The wafer stage of an ion beam etcher is carried by a crank that tilts it in vacuum. Design the member that joins the crank to the stage's drive pot.

- **Datum:** the pot's axis. The member stands square to it and runs parallel to the tilt axis, 265 mm to one side.
- **Pot:** a tube 254 mm outside and 246 mm inside, with a 76.1 mm bore for this part.
- **Crank:** a box with 5 mm walls. Its near face is 332 mm from the datum and also bored 76.1 mm. The inner face of its far wall is at 387 mm.
- **Services:** two 10 mm water hoses and a motor cable arrive inside the crank from the tilt axis, and go on into the pot.
- **Load:** the stage's 130 kg, acting on the pot's axis and up to 265 mm to the side of this part. The beam angle must stay true within 1°.

Inside is air, outside is high vacuum. We need ten a year.

The brief asks for a stiff link that is also a vacuum wall and a duct, so I take a round tube, 76 x 5 mm, sawn square to 272 mm. Stock tube is 76.1 mm and may run 0.5 mm over, so its outside is turned to 76 mm to enter the two 76.1 mm bores. It is 304L, which welds tight to crank and pot.

- **Bending at the crank:** 1275 N x 332 mm = 423 N m. Over a section modulus of 18.6 cm³ that is 23 MPa.
- **Twist:** 1275 N x 265 mm = 338 N m. Over the free 205 mm it turns the tube by 338 000 x 205 / (75 000 x 1.41 million) = 0.00065 rad, or 0.04° of the 1° allowed.
- **Pot end:** it stops 115 mm from the pot's axis. Even at the tube's sides it stands 2 mm inside the curved wall, so a square cut does and no saddle shape is needed.
- **Crank end:** it reaches the far wall's inner face. A 44 mm opening toward the tilt axis lets hoses and cable turn in. It begins 8 mm beyond the crank's near face, so the tube is whole where the bending is greatest.

CAD program (CadQuery, mm):

```python
"""Stage arm."""

import cadquery as cq

DOOR_Y = 100
PORT_Y = 760  # beam axis
CRANK_Z = -68
CRANK_T = 60
CRANK_WALL = 5
STAGE_ARM_D = 76
ORBIT_R = 230
STAGE_Y = PORT_Y - ORBIT_R  # the pot's axis; the wafers circle it at ORBIT_R, through the beam

# z = 0 on the pot's axis
end = STAGE_Y - DOOR_Y + CRANK_Z + CRANK_T / 2 - CRANK_WALL
part = (
    cq.Workplane("XY", origin=(0, 0, 115))
    .circle(STAGE_ARM_D / 2)
    .circle((STAGE_ARM_D - 10) / 2)
    .extrude(end - 115)
)
drill = cq.Workplane("YZ").center(0, end - 25).circle(44 / 2).extrude(STAGE_ARM_D)

result = part.cut(drill)
```
